The body of a small vertical screw lift for concrete probes. It bolts to a moving carriage plate and carries everything else. Heights are from the middle of the carriage's bolt pattern.

1. Carriage: four M5 threads at ±23 mm across and ±30 mm up. Four screws in its face, at ±15 and ±25 mm across and 3 mm down, must stay within a key's reach.
2. The screw's axis stands 50 mm off the carriage plate.
3. Inside, a slider 42 wide, 32 deep and 80 mm long travels 240 mm on a size 15 rail, 330 mm long, with M4 screws every 60 mm. Rail and block stand 28 mm high. The screw's nut stands 16 mm above the slider.
4. A head block 16 mm high holds the screw's bearings. A foot block 10 mm high guards the lower end. Both must line up with the rail.
5. A 193 mm motor stack stands on top, so the upper end may be no higher than +122 mm. For finger clearance the lower end may be no lower than −255 mm.
6. A side load of 150 N acts at −580 mm with the lift down.
7. The rear must open for service and keep out concrete dust.

Two a year.

Alignment decides this part. The rail, head block and foot block must share one reference, so I put all their holes in a single face. A 70 x 70 x 6 channel in 6063-T6 has that face as its web, and its open side takes a cover.

The length adds up inside: 80 mm slider, 240 mm stroke, 16 mm of nut above the slider, both end blocks, buffers and running gaps make 374 mm. It reaches from −254 to +120 mm.

The channel is sawn. Its web is then drilled, tapped and reamed on the mill, so that the 4.02 mm dowel holes match those of the blocks. The rail has no dowels, and its 4.5 mm holes leave it 0.25 mm of play each way, so it is set midway between the dowel holes at both ends before its screws are tightened. The 6 mm web gives the M4 rail screws one and a half diameters of thread. The rims take eight M3 screws for the cover. Four 7 mm holes let a key through to screws on the carriage behind.

The side load makes 87 N m at the carriage, or about 725 N on each of two M5 screws.

CAD program (CadQuery, mm):

```python
"""Lift housing. The origin is in the middle of the web's outer face, at the lower end; y points to the open rear.
The brief's datum lies at z = 254. Names that end in _Z or _TOP are heights above the floor."""

from math import radians, tan
import cadquery as cq

SIDES = (-1, 1)
CORNERS = [(a, b) for a in SIDES for b in SIDES]
PITCH = {3: 0.5, 4: 0.7, 5: 0.8, 6: 1, 8: 1.25, 10: 1.5}
CLEAR = {3: 3.4, 4: 4.5, 5: 5.5, 6: 6.6, 8: 9, 10: 11}
DRILL_POINT, KEY_HOLE = 140, 7
DOWEL_SLIP = 4.02


def row(count, pitch):
    return [(k - (count - 1) / 2) * pitch for k in range(count)]


CELL = 40
CROSS_Z = 730
BELT_Z = CROSS_Z + CELL / 2
RAIL_PITCH = 60
BELT_T = 1.7
PULLEY_D = 30.69
CLAMP_H = 12
CLAMP_X = 20
CLAMP_SCREWS = row(2, 10)
CLAMP_TOP = BELT_Z - PULLEY_D / 2 - BELT_T
SENSOR_T = 12
SENSOR_Z = 420
COLLAR_H = 16
FINGER_GAP = 28  # ISO 13854: 25 are left round the holder even on the top buffer, so the housing ends this far above it
LIFT_W = 70
LIFT_T = 6
LIFT_TOP = 850
LIFT_Z = SENSOR_Z + SENSOR_T + COLLAR_H + FINGER_GAP
LIFT_L = LIFT_TOP - LIFT_Z
INSET_SCREWS, INSET_DOWELS = row(2, 42), row(2, 20)
LIFT_BOLTS = [(a * 23, CROSS_Z + b * 30 - LIFT_Z) for a, b in CORNERS]
LIFT_RAIL_SCREWS = 6
LIFT_RAIL_Z = 655
HEAD_BLOCK_H = 16
FOOT_BLOCK_H = 10
INSET_LEVELS = (FOOT_BLOCK_H / 2, LIFT_L - HEAD_BLOCK_H / 2)
LIFT_COVER_SCREWS = [(s * (LIFT_W - LIFT_T) / 2, LIFT_L / 2 + z) for s in SIDES for z in row(4, 114)]
BELT_KEYS = [(s * CLAMP_X + x, CLAMP_TOP - CLAMP_H / 2 - LIFT_Z) for s in SIDES for x in CLAMP_SCREWS]  # with the slider down, a key frees the belt clamps through cover and housing
WEB_HOLES = [
    (4, [(0, LIFT_RAIL_Z - LIFT_Z + s) for s in row(LIFT_RAIL_SCREWS, RAIL_PITCH)]),
    (CLEAR[5], LIFT_BOLTS),
    (KEY_HOLE, BELT_KEYS),
    (CLEAR[5], [(x, z) for x in INSET_SCREWS for z in INSET_LEVELS]),
    (DOWEL_SLIP, [(x, z) for x in INSET_DOWELS for z in INSET_LEVELS]),
]


def tapped(size, depth):
    """A tapped hole with its pilot drill, from its mouth at the origin down along -y."""
    r, pilot = size / 2, (size - PITCH[size]) / 2
    end = depth + 3 * PITCH[size]
    tip = end + pilot / tan(radians(DRILL_POINT / 2))
    return (
        cq.Workplane("XY")
        .polyline([(0, 0), (r, 0), (r, -depth), (pilot, -depth), (pilot, -end), (0, -tip)])
        .close()
        .revolve(360, (0, 0, 0), (0, 1, 0))
    )


w = LIFT_W
h = LIFT_W
wall = LIFT_T
length = LIFT_L

part = cq.Workplane("XY").box(w, h, length, centered=(True, False, False))
part = part.cut(
    cq.Workplane("XY", origin=(0, wall, 0)).box(w - 2 * wall, h - wall, length, centered=(True, False, False))
)

for d, points in WEB_HOLES:
    part = part.cut(cq.Workplane("XZ").pushPoints(points).circle(d / 2).extrude(-wall))

cover_screw = tapped(3, 8)
for x, z in LIFT_COVER_SCREWS:
    part = part.cut(cover_screw.translate((x, h, z)))

result = part
```
